Each of the four motor pods on a small toy quadcopter is open at the bottom and needs a closure that props the motor and stands on a rubber foot. Take the motor's axis and the pod's lower rim as datum. The pod is 13.0 mm across outside and 11.6 inside. The 7 mm motor can ends 6.0 mm below the rim. Two 0.6 mm leads leave its end and must get up into a channel, 1.9 mm wide at the rim, that is open there from the pod's wall to 10 mm inboard of the axis. Outboard, at 8.5 mm, the pod has a pilot hole for a 1.4 x 5 mm tapping screw. The foot's neck is 3.8 mm across and 0.7 mm long, and its shoulder belongs 17 mm below the rim. Cooling air has to get through. A bad landing puts 26 N on one foot. Yearly need: 800,000.

The landing load goes straight up into the pod's rim, so the closure is a thin cup of the pod's own diameter. Its 0.7 mm wall has about 27 mm² at the rim, which makes 1 MPa at 26 N; the floor over the foot bends much harder and needs a landing test. White PP, injection moulded, suits the shape and the 800,000 a year.

Three ribs inside do two jobs. A step in each props the motor's end, and their tips rise 1.6 mm into the pod and centre the cup with 0.1 mm of play. The leads leave between the ribs and climb a duct on the inboard side, 1.8 mm wide inside at its foot. A small key on its rim enters the strut's channel, so the cup can't go on turned.

One lug with a sunk screw head holds it. Two windows, 1.8 mm wide at their round tops, let air through. They are open toward the bottom, so the two mould halves form them without slides. The 0.7 mm floor has a 3.8 mm hole for the foot.

The part in CadQuery (millimetres):

```python
"""Motor cap. The motor's axis is the z axis, with z = 0 on the ground under the foot and the pod's lower rim at z = 20.5; +x points outboard."""

import math
import cadquery as cq

WALL = 0.7
DRAFT = 1
ROOT_R = 0.2
CLEAR_D = 1.6
RECESS_D = 3.1
POD_R = 6.5
POD_TOP = 35.2
POD_SPLIT = 20.5
RIB_T, RIB_ANGLES = 0.7, (0, 120, 240)      # ribs that hold the motor
SLOT_W = 1.8
STRUT_ANGLES = (60, 300)
SPAR_W = 3.1
LUG_R, LUG_D, LUG_H, LUG_FLOOR = 8.5, 4.8, 2.2, 1
CAP_BOTTOM, CAP_BOTTOM_R, CAP_CHAMFER_Z, CAP_R = 3.5, 4.3, 5.8, 6.1
CAP_PILOT, MOTOR_STEP_R = 1.6, 2.8
WINDOW_TOP, WINDOW_R = 10.4, 5.2
DUCT_W, DUCT_R, DUCT_BOTTOM = 3.4, 9.5, 6.8
FOOT_NECK_D = 3.8
MOTOR_D = 7
MOTOR_L = 20
MOTOR_FACE = POD_TOP - WALL
MOTOR_END = MOTOR_FACE - MOTOR_L


def lean(height, angle=DRAFT):
    """How far a drafted wall leans over a height."""
    return height * math.tan(math.radians(angle))


def turned(*points):
    """An outline of (radius, z), revolved about z."""
    return cq.Workplane("XZ").polyline(points).close().revolve(360, (0, 0), (0, 1))


def recess(seat, below, above, head=RECESS_D, clear=CLEAR_D):
    """The room for a screw that is driven from below: head's recess and clearance hole."""
    return turned((0, below), (head / 2 + lean(seat - below), below), (head / 2, seat), (clear / 2, seat), (clear / 2, above), (0, above))


def rib(x0, x1, width, tip, root, draft=0.5):
    """A drafted block with these sizes at its tip, growing toward its root."""
    grow = 2 * lean(abs(root - tip), draft)
    return (
        cq.Workplane("XY", origin=((x0 + x1) / 2, 0, tip))
        .rect(x1 - x0, width)
        .workplane(offset=root - tip)
        .rect(x1 - x0 + grow, width + grow)
        .loft(ruled=True)
    )


def slot(r, round_end, open_end):
    """A round-ended window in the cap's wall, from radius r outward along +x."""
    half, wide = SLOT_W / 2, SLOT_W / 2 + lean(round_end - open_end)
    shoulder, arc_r = round_end - half, 1.01 * half
    rise = arc_r - math.sqrt(arc_r**2 - half**2)
    return (
        cq.Workplane("YZ", origin=(r, 0, 0))
        .moveTo(-wide, open_end)
        .lineTo(wide, open_end)
        .lineTo(half, shoulder)
        .threePointArc((0, shoulder + rise), (-half, shoulder))
        .close()
        .extrude(POD_R + 0.2 - r)
    )


def cap_room():
    """The inside of a motor cap with its lead duct."""
    floor = CAP_BOTTOM + WALL
    duct = (
        rib(WALL + 0.1 - DUCT_R, -CAP_BOTTOM_R, DUCT_W - 2 * WALL - 0.2, DUCT_BOTTOM + WALL, POD_SPLIT)
        .faces("<X").edges("not >Z").fillet(ROOT_R)
    )
    return turned((0, floor), (CAP_BOTTOM_R - 0.35, floor), (CAP_R - WALL, CAP_CHAMFER_Z + 0.3), (POD_R - WALL, POD_SPLIT), (0, POD_SPLIT)).union(duct)


top, seat, pilot_r = POD_SPLIT + CAP_PILOT, MOTOR_D / 2 + 0.1, POD_R - WALL - 0.1

cap = (
    rib(-DUCT_R + 0.1, -CAP_BOTTOM_R, DUCT_W - 0.2, DUCT_BOTTOM, POD_SPLIT)
    .faces("<X").edges("not >Z").fillet(0.8)
    .union(turned((0, CAP_BOTTOM), (CAP_BOTTOM_R, CAP_BOTTOM), (CAP_R, CAP_CHAMFER_Z), (POD_R, POD_SPLIT), (0, POD_SPLIT)))
)

# screw lug
lug_x = (POD_R + LUG_R) / 2 - 1
lug = cq.Workplane("XY", origin=(lug_x, 0, POD_SPLIT)).slot2D(2 * (LUG_R - lug_x) + LUG_D, LUG_D).extrude(-LUG_H)
cap = cap.union(lug).cut(cap_room())

# stepped ribs: they prop the motor and pilot the cap in the pod
blank = rib(MOTOR_STEP_R - 0.5, POD_R, RIB_T, top, CAP_BOTTOM)
steps = turned((MOTOR_STEP_R - 0.1, CAP_BOTTOM + WALL / 2), (CAP_BOTTOM_R - 0.2, CAP_BOTTOM + WALL / 2), (CAP_R - WALL / 2, CAP_CHAMFER_Z + 0.15),
               (POD_R - WALL / 2, POD_SPLIT), (pilot_r, POD_SPLIT), (pilot_r - 0.03, top - 0.4), (pilot_r - 0.4, top), (seat + 0.5, top),
               (seat + 0.07, top - 0.6), (seat, MOTOR_END), (MOTOR_STEP_R, MOTOR_END))
for angle in RIB_ANGLES:
    cap = cap.union(blank.rotate((0, 0, 0), (0, 0, 1), angle).intersect(steps))

cap = cap.union(rib(0.05 - DUCT_R, 0.05 + RIB_T - DUCT_R, SPAR_W - 2 * WALL, POD_SPLIT + 1, POD_SPLIT))   # key in the strut's channel
for angle in STRUT_ANGLES:
    cap = cap.cut(slot(WINDOW_R, WINDOW_TOP, CAP_BOTTOM - 1).rotate((0, 0, 0), (0, 0, 1), angle))
cap = cap.cut(recess(POD_SPLIT - LUG_FLOOR, POD_SPLIT - LUG_H - 0.5, POD_SPLIT + 0.5).translate((LUG_R, 0, 0)))
cap = cap.cut(cq.Workplane("XY", origin=(0, 0, CAP_BOTTOM)).cylinder(3 * WALL, FOOT_NECK_D / 2))   # hole for the foot

result = cap
```
